This housing carries every shaft of a small rotary table. From the table's axis at the mounting face (x right, y rear, z up, mm), it holds a 26 × 5 bearing from z 3, and the lowest 5 of a 37 mm bearing pair from z 25. A 49 mm ring with its foot at z 30.6 clamps the pair with four M2.5 screws on a 44 circle. A 26.5 wheel turns at z 15. Its worm lies along x at y −16, z 15, in 13 mm bearings with outer faces at x −24 and 26, sprung from the left. A 20 mm square motor, x −20.5 to 27.5, lies at y 32; its plate takes two M3 screws at y 15, and a belt joins the shafts at x 39.2. An encoder sits at the motor's left end. Two cables leave at y 44.7 through a grommet in the right cover, held to the rear wall by a clamp with two M2 screws at x 36, z 8.8 and 21.2. A 2.5 mm dowel at x 21.5, y 0 clocks the ring. The frame offers screws at x ±29.5, M5 from above or M6 from below, and a 15 spigot. The worst load is 86 N sideways at z 81. Both ends take flat covers. We need 1,000 a year, for dry rooms.

The motor needs a straight tunnel from end to end, so I start from a 6063-T6 extrusion, 78 × 30 mm, with a 26.5 × 26 bay, sawn to 80 mm. The bay leaves 2 mm above and below and 3.5 at the rear. Its front wall is thinnest beside the 37 mm bearing seat, at 1.5 mm.

Both worm bearings sit in one 13 mm bore made from the left, so they line up. A shoulder at x 26 stops the far one, and an M14 × 0.75 thread at the mouth takes the part that holds the spring. The table's seats are bored from the top, and a 34 mm chamber between them clears the wheel.

The side load tips the body with 86 × 81 = 7.0 N m. The front edge is rounded by 1.5 mm, so the base tips about a line 26.5 mm from the screws, and that is 263 N shared by two M5 screws. Their heads sink into 9 mm counterbores, 0.5 mm clear of a 49 mm ring.

The model, in CadQuery:

```python
"""Body."""

import math
import cadquery as cq

PITCH = {2: 0.4, 2.5: 0.45, 3: 0.5, 4: 0.7, 6: 1}
TAP_DRILL = {2: 1.6, 2.5: 2.05, 3: 2.5, 4: 3.3, 6: 5.2}  # the M6 core also clears an M5 bolt
CLEARANCE = {2: 2.4, 2.5: 2.9, 3: 3.4}
LEAD_IN = 0.3  # chamfer on seats, spigots and shaft ends
PRESS = 0.02  # a dowel's hole is reamed so much under
DOWEL_D, DOWEL_L = 2.5, 6  # ISO 2338
MAIN_BEARING = (25, 37, 7, 28.8)  # 71805, angular contact; the pair comes ground to 100 N of preload when clamped back to back
LOWER_BEARING = (17, 26, 5, 19.9)  # 6803
WORM_BEARING = (5, 13, 4, 7.6)  # 695, at the worm's left end
PULLEY_BEARING = (4, 13, 5, 6.9)  # 624, at the worm's right end
SEAT_PLAY, SEAT_BOND = 0.01, 0.02  # H7 seats; the gap for retaining compound at the lower bearing and the wheel
BODY_LEFT, BODY_RIGHT = -36.5, 43.5
BODY_FRONT, BODY_REAR = -28, 50
BODY_H, BODY_R = 30, 1.5
AXIS_Z = BODY_H / 2  # worm and motor
LINES_Y, LINE_DEPTH = (10.5, -10.5, -20), 0.25  # fine V lines along the top
MOUNT_X, MOUNT_THREAD, MOUNT_TAPPED = 29.5, 6, 12  # M5 from above or M6 from below
MOUNT_CBORE_D, MOUNT_CBORE_DEPTH = 9, 5.5
ACCESSORY_X, ACCESSORY_Y, ACCESSORY_THREAD, ACCESSORY_TAPPED = 32.5, -14.5, 4, 5
SLOT_W, SLOT_DEPTH = 3, 4  # H8 slots for ISO 2338 pins of 3
BODY_SLOT_R, BODY_SLOT_ANGLE, BODY_SLOT_L = 31, -45, 4.5
PILOT_D, PILOT_DEPTH = 15, 2.5  # H8 pilot underneath
LOWER_Z, LOWER_RELIEF_D = 3, 23.5  # shoulder of the lower bearing
CHAMBER_D, CHAMBER_Z = 34, LOWER_Z + LOWER_BEARING[2]  # gear chamber
BAY_FRONT, BAY_REAR, BAY_H, BAY_R = 20, 46.5, 26, 3.5  # extruded motor bay
RECESS_FRONT, RECESS_H, RECESS_R, RECESS_DEPTH = 6, 25.8, 3.5, 16  # room for the motor plate and the encoder
BELT_POCKET_W, BELT_POCKET_X, PULLEY_POCKET_X = 14.5, 35.5, 29.5
KEY_HOLE_D, KEY_HOLE_X = 2.5, 33.5  # a key reaches the worm pulley's set screw through it
COVER_THREAD = 2
COVER_TAPPED = 5.5
COVER_INSET = 2.3
COVER_SCREWS = ((BODY_FRONT + COVER_INSET, COVER_INSET), (BODY_REAR - COVER_INSET, BODY_H - COVER_INSET))
RING_H = 9.9
RING_NIP = 0.6  # its foot stays off the body, so that its screws clamp the outer rings of any matched pair to ISO 492
RING_Z = BODY_H + RING_NIP
RING_LIP_H = 1.5
RING_PCD, RING_SCREWS, RING_SCREW_ANGLE = 44, 4, 45
RING_THREAD = 2.5
RING_TAPPED = 5.5
RING_DOWEL_X, RING_DOWEL_OUT = 21.5, 2.5  # one dowel clocks the ring to the body
UPPER_MAIN_Z = RING_Z + RING_H - RING_LIP_H - MAIN_BEARING[2]
LOWER_MAIN_Z = UPPER_MAIN_Z - MAIN_BEARING[2]
CENTRES = 16
WORM_Y = -CENTRES
WORM_RIGHT_X = 21
WORM_PASS_D = 10.5  # the body's shoulder clears the inner ring
HOLDER_D = 14
HOLDER_CORE = 13.25
HOLDER_TAPPED = 9.2
HOLDER_CORE_DEPTH = 10.5
HOLDER_SEAT_D = 16.4
HOLDER_SEAT_DEPTH = 2.2
BELT_PITCH = 2
BELT_TEETH = 64
PULLEY_TEETH = 16
BELT_CENTRES = (BELT_TEETH - PULLEY_TEETH) * BELT_PITCH / 2
MOTOR_X, MOTOR_Y = BODY_RIGHT - RECESS_DEPTH, WORM_Y + BELT_CENTRES
PLATE_SCREWS = ((-17, -7.5), (-17, 7.5))
PLATE_THREAD = 3
PLATE_TAPPED = 7
CABLE_PITCH = 4
CABLE_Y = 44.7
CLAMP_X = 36
CLAMP_SCREW_PITCH = 12.4
CLAMP_THREAD = 2
CLAMP_CSK_D = 4.5
GROMMET_ROOM_W, GROMMET_ROOM_DEPTH = 7.6, 1.6


def polar(radius, angle):
    return radius * math.cos(math.radians(angle)), radius * math.sin(math.radians(angle))


def bolt_circle(pcd, count, start=0):
    return [polar(pcd / 2, start + k * 360 / count) for k in range(count)]


def drilled_depth(thread, depth):
    return depth + 1.5 * PITCH[thread] + 0.1


def tapped_holes(part, face, points, thread, depth):
    return (
        part.copyWorkplane(face)
        .pushPoints(points)
        .cboreHole(TAP_DRILL[thread], thread, depth, drilled_depth(thread, depth))
    )


def end_face(x, outward):
    """A plane across the body whose sketch axes are the product's y and z, or -y and z on the left."""
    return cq.Workplane(cq.Plane(origin=(x, 0, 0), xDir=(0, outward, 0), normal=(outward, 0, 0)))


def rounded_block(face, y, width, height, radius, depth):
    """A block with rounded long edges, sunk from an end face at mid-height."""
    return face.pushPoints([(y, AXIS_Z)]).rect(width, height).extrude(-depth).edges("|X").fillet(radius)


right, left = end_face(BODY_RIGHT, 1), end_face(BODY_LEFT, -1)
top = cq.Workplane("XY", origin=(0, 0, BODY_H))
base = cq.Workplane(cq.Plane(origin=(0, 0, 0), xDir=(1, 0, 0), normal=(0, 0, -1)))
length = BODY_RIGHT - BODY_LEFT

# the extrusion, with its motor bay
body = rounded_block(right, (BODY_FRONT + BODY_REAR) / 2, BODY_REAR - BODY_FRONT, BODY_H, BODY_R, length)
body = body.cut(rounded_block(right, (BAY_FRONT + BAY_REAR) / 2, BAY_REAR - BAY_FRONT, BAY_H, BAY_R, length))
body = (
    body.copyWorkplane(right)
    .pushPoints([(y, BODY_H) for y in LINES_Y])
    .polygon(4, 2 * LINE_DEPTH)
    .cutBlind(-length)
)

# both ends: a recess beside the bay, and the cover screws
for end, way in ((right, 1), (left, -1)):
    body = body.cut(
        rounded_block(end, way * (RECESS_FRONT + MOTOR_Y) / 2, MOTOR_Y - RECESS_FRONT, RECESS_H, RECESS_R, RECESS_DEPTH)
    )
    body = tapped_holes(body, end, [(way * y, z) for y, z in COVER_SCREWS], COVER_THREAD, COVER_TAPPED)

# right end: belt, pulley, grommet, and the motor plate's screws
body = (
    body.copyWorkplane(right)
    .pushPoints([((WORM_Y + MOTOR_Y) / 2, AXIS_Z)])
    .slot2D(BELT_CENTRES + BELT_POCKET_W, BELT_POCKET_W)
    .cutBlind(BELT_POCKET_X - BODY_RIGHT)
    .pushPoints([(WORM_Y, AXIS_Z)])
    .hole(BELT_POCKET_W, BODY_RIGHT - PULLEY_POCKET_X)
    .pushPoints([(CABLE_Y, AXIS_Z)])
    .slot2D(CABLE_PITCH + GROMMET_ROOM_W, GROMMET_ROOM_W, 90)
    .cutBlind(-GROMMET_ROOM_DEPTH)
)
body = tapped_holes(
    body, end_face(MOTOR_X, 1), [(MOTOR_Y + u, AXIS_Z + v) for u, v in PLATE_SCREWS], PLATE_THREAD, PLATE_TAPPED
)

# left end: one bore for both worm bearings, and the holder's thread and seat
worm_axis = [(-WORM_Y, AXIS_Z)]
body = (
    body.copyWorkplane(left)
    .pushPoints(worm_axis)
    .hole(WORM_PASS_D, length)
    .pushPoints(worm_axis)
    .hole(WORM_BEARING[1] + SEAT_PLAY, WORM_RIGHT_X + PULLEY_BEARING[2] - BODY_LEFT)
    .pushPoints(worm_axis)
    .hole(HOLDER_CORE, HOLDER_CORE_DEPTH)
    .pushPoints(worm_axis)
    .hole(HOLDER_D, HOLDER_TAPPED)
    .pushPoints(worm_axis)
    .cskHole(HOLDER_SEAT_D, HOLDER_SEAT_D + 2 * LEAD_IN, 90, HOLDER_SEAT_DEPTH)
)

# output axis: main seat, gear chamber, lower seat, pilot
main_r = (MAIN_BEARING[1] + SEAT_PLAY) / 2
lower_r = (LOWER_BEARING[1] + SEAT_BOND) / 2
output_bore = (
    cq.Workplane("XZ")
    .polyline(
        [
            (0, 0),
            (PILOT_D / 2 + LEAD_IN, 0),
            (PILOT_D / 2, LEAD_IN),
            (PILOT_D / 2, PILOT_DEPTH),
            (LOWER_RELIEF_D / 2, PILOT_DEPTH),
            (LOWER_RELIEF_D / 2, LOWER_Z),
            (lower_r, LOWER_Z),
            (lower_r, CHAMBER_Z - LEAD_IN),
            (lower_r + LEAD_IN, CHAMBER_Z),
            (CHAMBER_D / 2, CHAMBER_Z),
            (CHAMBER_D / 2, LOWER_MAIN_Z),
            (main_r, LOWER_MAIN_Z),
            (main_r, BODY_H - LEAD_IN),
            (main_r + LEAD_IN, BODY_H),
            (0, BODY_H),
        ]
    )
    .close()
    .revolve(360, (0, 0, 0), (0, 1, 0))
)
body = body.cut(output_bore)

# top and base: ring screws and dowel, mounting holes, locating slots
body = tapped_holes(body, top, bolt_circle(RING_PCD, RING_SCREWS, RING_SCREW_ANGLE), RING_THREAD, RING_TAPPED)
body = tapped_holes(
    body, top, [(-ACCESSORY_X, ACCESSORY_Y), (ACCESSORY_X, ACCESSORY_Y)], ACCESSORY_THREAD, ACCESSORY_TAPPED
)
dowel_depth = DOWEL_L - RING_DOWEL_OUT
mounts = [(-MOUNT_X, 0), (MOUNT_X, 0)]
body = (
    body.copyWorkplane(top)
    # reamed to depth, with the drilled end below it
    .pushPoints([(RING_DOWEL_X, 0)])
    .hole(DOWEL_D - PRESS, dowel_depth)
    .pushPoints([(RING_DOWEL_X, 0)])
    .hole(DOWEL_D - 0.1, dowel_depth + 0.5)
    .pushPoints(mounts)
    .cboreHole(TAP_DRILL[MOUNT_THREAD], MOUNT_CBORE_D, MOUNT_CBORE_DEPTH, BODY_H)
    .copyWorkplane(base)
    .pushPoints(mounts)
    .hole(MOUNT_THREAD, MOUNT_TAPPED)
)
for z in (0, BODY_H - SLOT_DEPTH):
    body = body.cut(
        cq.Workplane("XY", origin=(0, 0, z))
        .pushPoints([polar(BODY_SLOT_R, BODY_SLOT_ANGLE)])
        .slot2D(BODY_SLOT_L, SLOT_W, BODY_SLOT_ANGLE)
        .extrude(SLOT_DEPTH)
    )

# front: key hole; rear: the cable clamp's screws
body = (
    body.copyWorkplane(cq.Workplane("XZ", origin=(0, BODY_FRONT, 0)))
    .pushPoints([(KEY_HOLE_X, AXIS_Z)])
    .hole(KEY_HOLE_D, WORM_Y - BODY_FRONT)
    .copyWorkplane(cq.Workplane("ZX", origin=(0, BODY_REAR, 0)))
    .pushPoints([(AXIS_Z + k * CLAMP_SCREW_PITCH / 2, CLAMP_X) for k in (-1, 1)])
    .cskHole(CLEARANCE[CLAMP_THREAD], CLAMP_CSK_D, 90, BODY_REAR - CABLE_Y)
)

result = body
```
